The end rollers and idlers of a tracked mower each turn on two 6204 ball bearings. The axle stands still. A collar on each side keeps the wheel clear of the wall that holds the axle.

- Axle: 20 mm, turned to just under size.
- From the bearing's outer face to the wall: 8 mm.
- The bearing's inner ring is 28.6 mm across at its face. Its seal and outer ring turn with the wheel and must not be touched.
- The wall has a slot 20.5 mm wide, open to one side, through which the axle enters.
- An M20 nut clamps wall, collar and inner ring together with up to 25 kN.
- Mud and water reach it.
- 3,600 are needed a year.

This is a plain collar in compression, so tube in S235, turned to length and zinc plated, is enough.

The length is 8 mm, to fill the gap. The 20.2 mm bore slides over the axle. I make the outside 28 mm: as wide as possible for the clamp load, yet inside the inner ring's 28.6 mm, so nothing rubs on the seal.

Inside its 0.3 mm chamfers, each end face has about 250 mm². At 25 kN that is 100 MPa. On the wall side the open slot takes away roughly a third of the contact, which raises it to about 150 MPa, still below the 235 MPa yield.

Both ends are alike, so it can't be fitted the wrong way round.

The model, in build123d:

```python
"""Wheel spacer."""

import math
from build123d import *

BEAM_HALF = 52
ROLLER_SEAT = 44
AXLE_D = 20
SPACER_LEN, SPACER_D = BEAM_HALF - ROLLER_SEAT, 28


def outline(*corners):
    """A face through corners (x, y), or (x, y, radius) where it is rounded."""
    points = [Vector(*c[:2]) for c in corners]
    if sum(a.cross(b).Z for a, b in zip(points, points[1:] + points[:1])) < 0:
        return outline(*corners[::-1])
    ends, edges = [], []
    for k, (at, corner) in enumerate(zip(points, corners)):
        back, on = (points[k - 1] - at).normalized(), (points[(k + 1) % len(points)] - at).normalized()
        r, half = (corner[2] if len(corner) > 2 else 0), math.radians(back.get_angle(on)) / 2
        reach = r / math.tan(half)
        ends.append((at + back * reach, at + (back + on).normalized() * (r / math.sin(half) - r) if r else None, at + on * reach))
    for (a, middle, b), following in zip(ends, ends[1:] + ends[:1]):
        if middle is not None:
            edges.append(Edge.make_three_point_arc(a, middle, b))
        if (following[0] - b).length > 1e-6:
            edges.append(Edge.make_line(b, following[0]))
    return Face(Wire(edges))


def section(profile):
    """The half section (radius, z) of a round piece, ready to revolve."""
    return Plane.XZ * outline(*profile)


def ring(outside, bore, z0, z1, edge=0.5):
    a, b = bore / 2, outside / 2
    return [(a + edge, z0), (b - edge, z0), (b, z0 + edge), (b, z1 - edge), (b - edge, z1), (a + edge, z1), (a, z1 - edge), (a, z0 + edge)]


outside = SPACER_D
shaft = AXLE_D
length = SPACER_LEN

with BuildPart() as collar:
    revolve(section(ring(outside, shaft + 0.2, 0, length, 0.3)))

result = collar.part
```
